Behind a position receiver on the wrist of a data glove, two leads need an anchor, so that a 20 N tug never reaches the receiver.

Measure from the point on the cloth under the receiver's centre: x across, y toward the fingers, z up. The receiver's rear face is at y = -11.45 and its underside at z = 6. Its 4 mm lead leaves at x = -2.25, z = 8. A second lead, 5 mm thick with a soft jacket, runs at x = 2.25, z = 4.9. The tray under the receiver ends at y = -10.5, and the anchor butts against it. One cable tie, 2.5 x 1 mm, grips both leads at y = -15.

There is room for 32 mm across and 10 mm behind the tray. The receiver works by a magnetic field, which nothing here may disturb. We build 10 a year.

Two leads at different heights must be gripped by one tie, next to a magnetic receiver. That rules out metal. PETG leaves the field alone, and printing suits ten stepped parts a year.

The plate is 28 x 8 mm and 2.4 mm thick, which puts the 5 mm lead's centre at its given 4.9 mm. Two ribs, 0.5 mm high and 4.4 mm apart, stand one on each side of the tie, so the tie kinks the soft jacket between them. The 4 mm lead is higher, so a saddle rises to z = 6 under it, with a groove 0.5 mm deep. The lead therefore runs straight from the receiver, without a bend at its exit.

The tie passes through two slots 14 mm apart and a channel 1.1 mm deep underneath, so it doesn't lift the plate off the cloth. About 175 mm² of underside remains for glue: 20 N gives 0.11 MPa in shear. Pulling 8 mm above the cloth, it also adds about 0.55 MPa of peel at the edge, so the bond is to be tested.

CAD program (CadQuery, mm):

```python
"""Tracker base. A plate behind the tracker, which anchors both leads."""

import cadquery as cq

ON_FLOOR = (True, True, False)
TRACKER_L = 22.9
SEAT_H = 6
SEAT_FRONT = 10.5
SEAT_REAR = -18.5
SEAT_TAIL_W = 28
SEAT_TAIL_H = 2.4
TIE_W = 2.5
TIE_T = 1
LEAD_TIE_Y = -15
LEAD_TIE_SPAN = 14
TRACKER_LEAD_D, GLOVE_LEAD_D = 4, 5
TRACKER_LEAD_Z = SEAT_H + TRACKER_LEAD_D / 2
SADDLE_DEEP = 0.5  # the tracker's lead runs straight from its exit along a grooved saddle, where the tie grips it
LEAD_RIB_W, LEAD_RIB_H, LEAD_RIB_PITCH = 0.9, 0.5, 4.4  # two ribs bite into the jacket of the glove's lead
LEAD_X = (TRACKER_LEAD_D + GLOVE_LEAD_D) / 4

long = -SEAT_FRONT - SEAT_REAR
plate = (
    cq.Workplane("XY", origin=(0, SEAT_REAR + long / 2, 0))
    .box(SEAT_TAIL_W, long, SEAT_TAIL_H, centered=ON_FLOOR)
    .edges("|Z")
    .fillet(1.5)
)
ribs = (
    cq.Workplane("XY", origin=(LEAD_X, LEAD_TIE_Y, SEAT_TAIL_H))
    .rarray(1, LEAD_RIB_PITCH, 1, 2)
    .box(GLOVE_LEAD_D, LEAD_RIB_W, LEAD_RIB_H, centered=ON_FLOOR)
)
block = cq.Workplane("XY", origin=(-LEAD_X, SEAT_REAR, 0)).box(
    TRACKER_LEAD_D, long, SEAT_H, centered=(True, False, False)
)

saddle_l = -(SEAT_REAR + TRACKER_L / 2 + SADDLE_DEEP)
rear = cq.Workplane("XZ", origin=(-LEAD_X, SEAT_REAR, 0))
groove = rear.center(0, TRACKER_LEAD_Z).circle(TRACKER_LEAD_D / 2).extrude(-saddle_l)
saddle = (
    cq.Workplane("XZ", origin=(-LEAD_X, SEAT_REAR, SEAT_H))
    .rect(TRACKER_LEAD_D, 2 * SADDLE_DEEP)
    .extrude(-saddle_l)
    .cut(groove)
)

# the tie passes underneath
tie = cq.Workplane("XY", origin=(0, LEAD_TIE_Y, 0))
tunnel = tie.box(LEAD_TIE_SPAN, TIE_W + 0.5, TIE_T + 0.1, centered=ON_FLOOR)
slots = tie.rarray(LEAD_TIE_SPAN, 1, 2, 1).box(TIE_T + 1.2, TIE_W + 0.5, SEAT_H, centered=ON_FLOOR)

result = plate.union(ribs).union(block).union(saddle).cut(tunnel).cut(slots)
```
